- Small gear that turns on a fixed pin in a servo's gearbox, joined to a larger wheel that drives it
- Datum: the gear's lower end, in millimetres
- Pin: hardened, 2.00 across, right through
- Larger wheel: its web lies at heights 0.2 to 2.0; the web's hole may be shaped to suit
- Driven wheel: 36 teeth, module 0.4, 20° pressure angle, shift -0.4, at heights 2.5 to 4.7, axis 9.2 away; reduction 3.6:1
- Fixed faces at -0.1 and 4.9 limit its end play
- Stall torque 0.26 N m; about 1,220 rpm at full speed
- Greased; play at the bore is felt at the servo's output
- Yearly need: 20,000

At 3.6:1 the gear has 10 teeth, on a pitch radius of 2 mm. Stall then puts 0.26 / 0.002 = 130 N on teeth of module 0.4, so it is 16MnCr5, hobbed and case-hardened. A +0.4 profile shift all but removes undercut and thickens the roots. It leaves 0.65 mm between the 3.32 mm root circle and the bore.

The joint to the larger wheel has to carry the full torque in 1.8 mm of web. A smooth press would rely on friction alone. Instead the lower 2 mm of the teeth are turned down to 4.5 mm and pressed into a hole with matching teeth. The step that this leaves is the shoulder for the wheel.

The bore is 2.02 mm, so it runs on the pin with 0.02 mm of play. The length of 4.8 mm leaves 0.2 mm of end play in all.

The part in CadQuery (millimetres):

```python
"""Hat pinion."""

from math import acos, cos, pi, radians, sin, tan
import cadquery as cq

EDGE = 0.15
ROOT_ROUND, FLANK_KNEE = 0.45, 0.3  # the round of a root rises so many modules; a flank's two arcs meet at this share of its height

MODULE, TEETH, SHIFT = 0.4, 10, 0.4
BACKLASH, PRESSURE_ANGLE = 0, 20
TIP_D = MODULE * (TEETH + 2 + 2 * SHIFT)
ROOT_D = MODULE * (TEETH - 2.5 + 2 * SHIFT)

# A pinion whose end is turned down to a stub, which is pressed into the toothed hole of its wheel.
LENGTH = 4.8
STUB_D, STUB_LENGTH = 4.5, 2
BORE_D = 2.02


def turned(*points):
    """Revolves a profile of (diameter, z) about z."""
    profile = [(d / 2, z) for d, z in points]
    return cq.Workplane("XZ").polyline(profile).close().revolve(360, (0, 0, 0), (0, 1, 0))


def polar(radius, angle):
    return radius * cos(angle), radius * sin(angle)


def half_tooth(radius):
    """Half the angle that an involute tooth takes up at a radius."""
    pressure, pitch_r = radians(PRESSURE_ANGLE), MODULE * TEETH / 2
    thickness = MODULE * (pi / 2 + 2 * SHIFT * tan(pressure)) - BACKLASH
    here = acos(min(1, pitch_r * cos(pressure) / radius))
    return thickness / (2 * pitch_r) + (tan(pressure) - pressure) - (tan(here) - here)


def toothed():
    """The outline of a spur gear with a tooth on +x and round roots."""
    tip, root, pitch = TIP_D / 2, ROOT_D / 2, 2 * pi / TEETH
    foot = root + ROOT_ROUND * MODULE
    knee = foot + FLANK_KNEE * (tip - foot)

    def flank(radius, side, k):
        return polar(radius, k * pitch + side * half_tooth(radius))

    outline = cq.Workplane("XY").moveTo(*flank(foot, -1, 0))
    for k in range(TEETH):
        outline = (
            outline
            .threePointArc(flank((foot + knee) / 2, -1, k), flank(knee, -1, k))
            .threePointArc(flank((knee + tip) / 2, -1, k), flank(tip, -1, k))
            .threePointArc(polar(tip, k * pitch), flank(tip, 1, k))
            .threePointArc(flank((knee + tip) / 2, 1, k), flank(knee, 1, k))
            .threePointArc(flank((foot + knee) / 2, 1, k), flank(foot, 1, k))
            .threePointArc(polar(root, (k + 0.5) * pitch), flank(foot, -1, k + 1))
        )
    return outline.close()


# The stub is at z = 0.
blank = turned((0, 0), (STUB_D - 2 * EDGE, 0), (STUB_D, EDGE), (STUB_D, STUB_LENGTH),
               (TIP_D + 1, STUB_LENGTH), (TIP_D + 1, LENGTH), (0, LENGTH))
bore = cq.Workplane("XY").circle(BORE_D / 2).extrude(LENGTH)

result = toothed().extrude(LENGTH).intersect(blank).cut(bore)
```
